A malt mill's gap is set by shifting one roller, and we need the piece that shifts it, turned by hand at each end: 4,000 a year. Measure outward from the end block's inner face. The block has a bore 20 mm across and 10 mm deep, then a 13 mm hole out to its outer face at 12 mm. The piece goes in from inside.

It carries a bronze bush, 12 mm across and 8 mm long, which must stand 0.8 mm proud of the inner face. With the bush central in the bore the roller gap would be 1.6 mm; we need 0.8 to 2.2 mm. The grain pushes the bush sideways with 250 N. An M5 screw, 6 mm from the inner face, presses on the piece with about 1 kN to lock it, and the piece must still turn freely afterwards. The user reads the setting against ticks around the hole. Outside, the crank arm passes 71 mm from the inner face.

To get from 1.6 mm down to 0.8 mm, the bush must sit at least 0.8 mm off centre. I use 0.95 mm, which gives 0.65 to 2.55 mm in half a turn.

The piece is turned from 303 stainless, which machines well and does not rust. The offset seat is finished on the mill. Barrel and knob are one piece: the barrel is 19.96 mm across and 10 mm long, too wide to leave through the 13 mm hole, and the knob is 12 mm across and stands 24 mm out of the block for the fingers.

The lock screw will mark the metal. A groove 5.5 mm wide and 19 mm across keeps those marks 0.5 mm below the running face. The thinnest wall, between groove and bush, is still 2.5 mm.

The bush seat is 7.2 mm deep and blind. A line on the knob's end points the way of the offset.

The model, in OpenSCAD:

```openscad
// Eccentric. Barrel and knob; the bush seat is off centre toward +x, and the index line points that way.

$fn = 96;

PLAY = 0.04;  // running fits, off the shaft
BREAK = 0.3;
BLOCK_T = 12;
TICK_L = 5;
TICK_DEPTH = 0.25;
IDLER_BUSH_D = 12;
IDLER_BUSH_L = 8;
BUSH_PROUD = 0.8;
THROW = 0.95;
BARREL_D = 20;
BARREL_L = 10;
GROOVE_D = 19;  // keeps the lock screw's marks off the running face
GROOVE_W = 5.5;
KNOB_D = 12;
KNOB_OUT = 24;
KNOB_EDGE = 1;

top = BLOCK_T + KNOB_OUT;
eps = 0.01;

// The vee of an engraved line, along x.
module tick() {
    rotate([0, 90, 0])
        cylinder(r = TICK_DEPTH, h = TICK_L, $fn = 4);
}

module barrel() {
    r = (BARREL_D - PLAY) / 2;
    rotate_extrude()
        polygon([
            [0, 0],
            [r - BREAK, 0],
            [r, BREAK],
            [r, BARREL_L - BREAK],
            [r - BREAK, BARREL_L],
            [0, BARREL_L]
        ]);
}

module groove() {
    translate([0, 0, BLOCK_T / 2])
        difference() {
            cylinder(d = BARREL_D, h = GROOVE_W, center = true);
            cylinder(d = GROOVE_D, h = GROOVE_W + 2 * eps, center = true);
        }
}

module knob() {
    r = KNOB_D / 2;
    rotate_extrude()
        polygon([
            [0, 0],
            [r, 0],
            [r, top - KNOB_EDGE],
            [r - KNOB_EDGE, top],
            [0, top]
        ]);
}

module bush_seat() {
    r = IDLER_BUSH_D / 2;
    translate([0, 0, -eps]) {
        cylinder(r = r, h = IDLER_BUSH_L - BUSH_PROUD + eps);
        cylinder(r1 = r + BREAK + eps, r2 = r, h = BREAK + eps);
    }
}

module eccentric() {
    difference() {
        union() {
            difference() {
                barrel();
                groove();
            }
            knob();
        }
        translate([THROW, 0, 0])
            bush_seat();
        translate([KNOB_D / 2 - TICK_L, 0, top])
            tick();
    }
}

eccentric();
```
